A teaching robot drives on two of these over smooth indoor floors, so 6,000 a year are needed. The hub is rigid, 15 mm wide, with a well 50 mm in diameter and 12 mm wide between two lips of 54 mm. The axle should run about 32.5 mm above the floor. The robot's body wall is 11.5 mm inboard of the wheel's middle plane.

Each wheel carries up to 4 N. The motor can put 0.08 N m into the hub, and the tyre must not slip round on it. Pupils fit the tyre by hand, without glue.

With no glue allowed, the tyre has to hold by its own stretch. Natural rubber does that, and grips a smooth floor. Its bead is moulded at 49 mm for the 50 mm well.

Taking 2 MPa for the rubber, 1.6 % mean stretch and 8 mm of thickness, the bead presses with 2 x 0.016 x 8 / 25 = 0.010 MPa. Over 1,880 mm² of well, at 0.8 friction and 25 mm radius, that holds about 0.4 N m, five times the motor's torque. This is an estimate to be tested. Going over the lips takes 10 % stretch, which a hand can manage.

The tyre is 65 mm across as moulded and grows by about 0.8 mm when fitted. It is 15 mm wide, flush with the hub and 4 mm from the body wall. The crown has three grooves 0.5 mm deep. Thirty lugs on each shoulder are staggered by half a pitch. Two slides in the mould form this crown.

The part in CadQuery (millimetres):

```python
"""Tyre."""

import cadquery as cq

WHEEL_D = 65
WHEEL_W = 15
RIM_D = 54
WELL_D = 50
RIM_LIP = 1.5
TYRE_STRETCH = 1  # the bead is moulded so much smaller than the well
SHOULDER_D, CROWN_W = 61.6, 5
LUGS, LUG_DEPTH, LUG_GAP, LUG_POCKET = 30, 0.9, 1.6, 2.8
TREAD_GROOVE, GROOVE_PITCH = 0.5, 2.6


def tread_cutter(side):
    """The gap between two shoulder lugs, and the pocket in the next lug."""
    r, half = WHEEL_D / 2, WHEEL_W / 2
    floor = r - LUG_DEPTH
    cutters = []
    for turn, wide, start in ((0, LUG_GAP, GROOVE_PITCH - 1), (180 / LUGS, LUG_POCKET, GROOVE_PITCH + 1.4)):
        section = [(floor, start), (floor - 0.1, GROOVE_PITCH + 2), (SHOULDER_D / 2 - 0.4, half), (r + 1, half), (r + 1, start)]
        cutter = (
            cq.Workplane("XZ")
            .polyline([(x, side * z) for x, z in section])
            .close()
            .extrude(wide / 2, both=True)
            .rotate((0, 0, 0), (0, 0, 1), turn)
        )
        cutters.append(cutter.val())
    return cq.Compound.makeCompound(cutters)


r, half, shoulder = WHEEL_D / 2, WHEEL_W / 2, SHOULDER_D / 2
rim, bead = RIM_D / 2, (WELL_D - TYRE_STRETCH) / 2

tyre = (
    cq.Workplane("XZ")
    .moveTo(r, 0)
    .lineTo(r, CROWN_W / 2)
    .tangentArcPoint((r - 0.5, half - 1.5), relative=False)
    .threePointArc((shoulder + 0.6, half - 0.5), (shoulder - 0.4, half))
    .lineTo(rim, half)
    .lineTo(rim, half - RIM_LIP)
    .lineTo(bead, half - RIM_LIP - 0.1)
    .lineTo(bead, 0)
    .close()
    .revolve(360, (0, 0, 0), (0, 1, 0))
    .mirror("XY", union=True)
)

grooves = (
    cq.Workplane("XZ")
    .pushPoints([(r, -GROOVE_PITCH), (r, 0), (r, GROOVE_PITCH)])
    .rect(2 * TREAD_GROOVE, TREAD_GROOVE)
    .revolve(360, (0, 0, 0), (0, 1, 0))
)
tyre = tyre.cut(grooves)

for side, stagger in ((1, 0), (-1, 180 / LUGS)):
    cutter = tread_cutter(side)
    cutters = (
        cq.Workplane("XY")
        .polarArray(0, stagger, 360, LUGS)
        .eachpoint(lambda loc: cutter.moved(loc))
    )
    tyre = tyre.cut(cutters)

result = tyre
```
